Our drone lowers loads to places where nobody waits. The hook has to let go of the sling by itself when the load touches down, so no latch. It carries 40 kg, on slings up to 15 mm thick.

Datum is the top of the hook, z down the rope's line. A 2.5 mm polyethylene rope with a spliced eye holds it; the rope breaks at 5.8 kN and should go before the hook does. A counterweight slips over the head from above: its plate is 4.5 mm thick with a slot 28.5 by 27.5 mm, rests 42 mm below the top, and is kept down by a 6 mm cross pin. Wound in, the head enters a bell with 44 mm of height above that resting face, and 18 mm of radius at its top. Two screw heads, 5.5 mm across, hang 3 mm down from its roof, 13 mm to either side of the rope and in line with the cross pin. The hook gets dragged over rock. 2,000 a year.

A hook that is dragged over rock and must outlast its rope should be forged: the grain follows the bend and there are no joints. 42CrMo4, hardened to 34 HRC, resists wear. It parts along its middle, with 5° of draft.

The head is 26 mm wide and thick, so it passes the counterweight's slot, and it widens at 38 mm into the shoulder on which the plate rests. A 6 mm hole just above the plate takes the pin. The rope's eye hole is 8 mm. Its mouths are rounded to 3 mm, as countersinks would leave edges that can cut the fibres. The edges along both flat faces are rounded too, because the rope bends over the head and the sling over the throat: those of the head to 3 mm, those of the throat's floor to 6 mm and the rest to 1.5 mm. The program draws the rounds along the faces as narrow flats; the dies get true radii.

Wound in, the head has 41 mm above the resting face under the bell's screw heads, and 2.5 mm of rope must pass between. A head of 42 mm would fill them all and crush the rope; this one is 38 mm high, and the rope has almost 4 mm. The plate thus rests 38 mm below the top, and the brief's 42 mm has to follow; the counterweight and the bell stay as they are.

The bill rises to an open mouth about 18 mm wide. A loaded sling sits in the throat under the rope; a slack one can slide out.

The back is about 16 mm wide, less toward its drafted and rounded edges, and lies about 20.5 mm off the rope's line: 400 N gives about 10 MPa. At the rope's breaking load that is some 150 MPa, so the rope goes first. The spare bulk helps to pull the empty rope out.

CAD program (build123d, mm):

```python
"""Cargo hook."""

from collections import namedtuple
from functools import cache
from math import radians, tan
from build123d import *

CUT = Mode.SUBTRACT
UP = (Align.CENTER, Align.CENTER, Align.MIN)
Z = Vector(0, 0, 1)
HOOK_T = 26
HOOK_EYE = -14
HOOK_SHOULDER = -38                     # leaves the rope almost 4 under the bell's screw heads
HOOK_THROAT = -76
HOOK_EDGE, ROPE_EDGE, SLING_EDGE = 1.5, 3, 6        # radii of the edges: in general, under the rope and under the sling
WEIGHT_WALL = 4.5
Bore = namedtuple("Bore", "at along d depth tap thread ream sink", defaults=(0, 0, False, 0))


def plain(at, along, d, depth, ream=False, sink=0):
    return Bore(Vector(at), Vector(along), d, depth, ream=ream, sink=sink)


def drill(bores):
    """Cuts the holes of a table from the piece in hand."""
    for d, depth in sorted({(b.d, b.depth) for b in bores} | {(b.tap, b.thread) for b in bores if b.tap}):
        with Locations(*[Plane(b.at, z_dir=b.along) for b in bores if (d, depth) in ((b.d, b.depth), (b.tap, b.thread))]):
            Cylinder(d / 2, depth, align=UP, mode=CUT)
    for b in (b for b in bores if b.sink):
        with Locations(Plane(b.at, z_dir=b.along)):
            Cone(b.sink / 2, b.d / 2, (b.sink - b.d) / 2, align=UP, mode=CUT)


def rounded(corners):
    face = Face(Wire.make_polygon([c[:2] for c in corners]))
    for corner in (c for c in corners if len(c) > 2):
        face = face.fillet_2d(corner[2], [face.vertices().sort_by_distance(corner[:2])[0]])
    return face if face.normal_at().Z > 0 else -face


def drafted(corners, half, draft, edge):
    """A flat piece that parts at z = 0: its outline narrows toward both faces, and its edges there are rounded, in narrow flats.
    A corner's fourth number is the radius of the edges from there to the next corner, where it differs from the general one."""
    slope, count = tan(radians(draft)), len(corners)
    points = [Vector(*c[:2]) for c in corners]
    turn = 1 if sum(p.cross(q).Z for p, q in zip(points, points[1:] + points[:1])) > 0 else -1
    rounds = [c[3] if len(c) > 3 else edge for c in corners]

    def outline(depth):
        """The outline so far under either face."""
        insets = [(half - depth) * slope + r - (r ** 2 - max(r - depth, 0) ** 2) ** 0.5 for r in rounds]
        inner = []
        for k, corner in enumerate(corners):
            a, b = (points[k] - points[k - 1]).normalized(), (points[(k + 1) % count] - points[k]).normalized()
            bend, inset = a.cross(b).Z * turn, (insets[k - 1] + insets[k]) / 2
            shift = (b * insets[k - 1] - a * insets[k]) * (1 / bend)
            inner.append((corner[0] + shift.X, corner[1] + shift.Y, corner[2] - inset if bend > 0 else corner[2] + inset))
        return rounded(inner)

    depths = [max(rounds) * (k / 10) ** 2 for k in range(11)]
    return loft([*[Pos(0, 0, depth - half) * outline(depth) for depth in depths], rounded(corners),
                 *[Pos(0, 0, half - depth) * outline(depth) for depth in depths[::-1]]], ruled=True)


HOOK_HOLES = [plain((0, HOOK_SHOULDER + WEIGHT_WALL + 3.3, HOOK_T / 2), -Z, 6, HOOK_T),
              plain((0, HOOK_EYE, HOOK_T / 2), -Z, 8, HOOK_T)]


@cache
def hook_forging():
    """Drawn flat from the top of its head, with y up the rope's line (the brief's z runs down it) and z through the thickness: the bill points to -x. It is open, so a slack sling slips off on touchdown."""
    z = HOOK_THROAT
    with BuildPart() as hook:
        drafted([(-13, 0, 11, ROPE_EDGE), (13, 0, 11, ROPE_EDGE), (13, HOOK_SHOULDER, 1), (18.5, HOOK_SHOULDER, 4), (31, z + 4, 30), (26, z - 32, 20), (-26, z - 32, 22), (-46, z + 14, 4), (-35, z + 19, 4),
                 (-15, z - 15, 12, SLING_EDGE), (14, z - 15, 12), (12, z + 20, 10), (-19, HOOK_SHOULDER - 12, 4), (-19, HOOK_SHOULDER, 3), (-13, HOOK_SHOULDER, 1, ROPE_EDGE)], HOOK_T / 2, 5, HOOK_EDGE)
    return hook.part


with BuildPart() as hook:
    add(hook_forging())
    drill(HOOK_HOLES)
    # The mouths of the rope's eye hole
    fillet([hook.edges().filter_by(GeomType.CIRCLE).sort_by_distance((HOOK_HOLES[1].d / 2, HOOK_EYE, side * HOOK_T / 2))[0] for side in (-1, 1)], ROPE_EDGE)

result = hook.part
```
